A robot's upper arm is a 6061 tube, 230 × 15, welded at its lower end to a ring that screws to the shoulder's casting. Design that ring.

Zero is the ring's seat, at the bottom of a recess of 206, 4 deep, in the casting; the shoulder's axis is 236 below. Ten M12 screws come up through the casting on a circle of 176, and a 10 mm pin at a radius of 91 sets the angle. The tube is cut to suit your length. Its end is bored to 202, with a 30° bevel outside.

The shoulder holds 5.15 kN m and peaks at 13 kN m, in both directions, for years. After welding, the root is bored flush from inside by a bar of 100, through your ring. Cables pass the same way. Accessories need an M10 thread at 74, front and rear. 200 a year.

Fatigue at the weld rules this ring. The screws sit inside the line of the tube's wall, so every load bends the flange, and the flange bends the wall next to it. That bending fades over about √(108 × 14) / 1.285 = 30 mm. I therefore add a neck: the weld lies some 79 beyond the flange, where less than a tenth is left.

The ring is turned from 6061, like the tube. The flange is 26 thick with a bore of 152, wide enough for the boring bar. Next to it the neck's wall is 18, tapering to 14 toward the weld. At 13 kN m that wall sees 13 × 10⁶ / 484,000 = 27 MPa. The hardest-loaded screw takes 4 × 13 / (10 × 0.176) = 30 kN.

A thin step, 4 long, sets the weld's gap against the tube and is melted by the first run. The pilot has 0.11 of play. Seat and holes are finished after welding, since the heat would distort them.

The model, in CadQuery:

```python
"""Upper root ring."""

import math
import cadquery as cq

LEAD = 1  # lead-in of seats and spigots
DRILL_POINT = 140
D, WALL, START = 230, 15, 240
PILOT, SCREW, DOWEL = 206, 12, 10
ROOT_PCD, ROOT_BORE, ROOT_RING = 176, 152, 105
BUTTON, BUTTON_AT = 10, 310
WELD_BEVEL = 30
WELD_GAP = 4
WELD_LAND = 0.5
TUBE_SKIM = 1
RING_PILOT = 4
TUBE_SCREWS = 10
DOWEL_OUT = 3  # a ring's dowels are pressed into it, this far outside the circle of its screws
NECK_FLANGE, NECK_SWELL, NECK_CONE = 26, 4, (29, 39)  # a root ring's flange; its neck thickens toward the flange
NECK_FILLET = 2


def play(d):
    """A spigot's clearance. It comes off the spigot, unless that is a bought reducer's."""
    return round(0.06 + d / 4000, 2)


def point_of(d):
    return d / 2 / math.tan(math.radians(DRILL_POINT / 2))


# Radii of the tube's bored end and of the weld's root, and how far each bevel leans
seat = D / 2 - WALL + TUBE_SKIM
root = seat + WELD_LAND
lean = (D / 2 - root) * math.tan(math.radians(WELD_BEVEL))

bore = ROOT_BORE / 2
pilot = (PILOT - play(PILOT)) / 2
top = RING_PILOT + ROOT_RING
neck = seat - NECK_SWELL
bend = NECK_FILLET * math.sqrt(0.5)

# Pilot, rim flush with the tube, bevel, and the step that sets the weld's gap
ring = (
    cq.Workplane("XZ")
    .moveTo(bore, LEAD)
    .lineTo(bore + LEAD, 0)
    .lineTo(pilot - LEAD, 0)
    .lineTo(pilot, LEAD)
    .lineTo(pilot, RING_PILOT + 0.2)
    .lineTo(D / 2, RING_PILOT + 0.2)
    .lineTo(D / 2, top - WELD_GAP - lean)
    .lineTo(root, top - WELD_GAP)
    .lineTo(root, top)
    .lineTo(seat, top)
    .lineTo(seat, NECK_CONE[1])
    .lineTo(neck, NECK_CONE[0])
    .lineTo(neck, NECK_FLANGE + NECK_FILLET)
    .threePointArc(
        (neck - NECK_FILLET + bend, NECK_FLANGE + NECK_FILLET - bend),
        (neck - NECK_FILLET, NECK_FLANGE),
    )
    .lineTo(bore + LEAD, NECK_FLANGE)
    .lineTo(bore, NECK_FLANGE - LEAD)
    .close()
    .revolve(360, (0, 0), (0, 1))
)

screws = (
    cq.Workplane("XY", origin=(0, 0, -0.5))
    .polarArray(ROOT_PCD / 2, 0, 360, TUBE_SCREWS)
    .circle(SCREW / 2)
    .extrude(NECK_FLANGE + 4)
)

core, deep = DOWEL - 0.15, DOWEL + 4
dowels = (
    cq.Workplane("XZ", origin=(0, ROOT_PCD / 2 + DOWEL_OUT, 0))
    .polyline([
        (0, -0.5),
        (DOWEL / 2, -0.5),
        (DOWEL / 2, deep),
        (core / 2, deep),
        (0, deep + point_of(core)),
    ])
    .close()
    .revolve(360, (0, 0), (0, 1))
)

# accessory threads, through both sides of the neck
threads = (
    cq.Workplane("YZ")
    .center(0, BUTTON_AT - START + RING_PILOT)
    .circle(BUTTON / 2)
    .extrude(D / 2 + 0.5, both=True)
)

result = ring.cut(screws).cut(dowels).cut(threads)
```
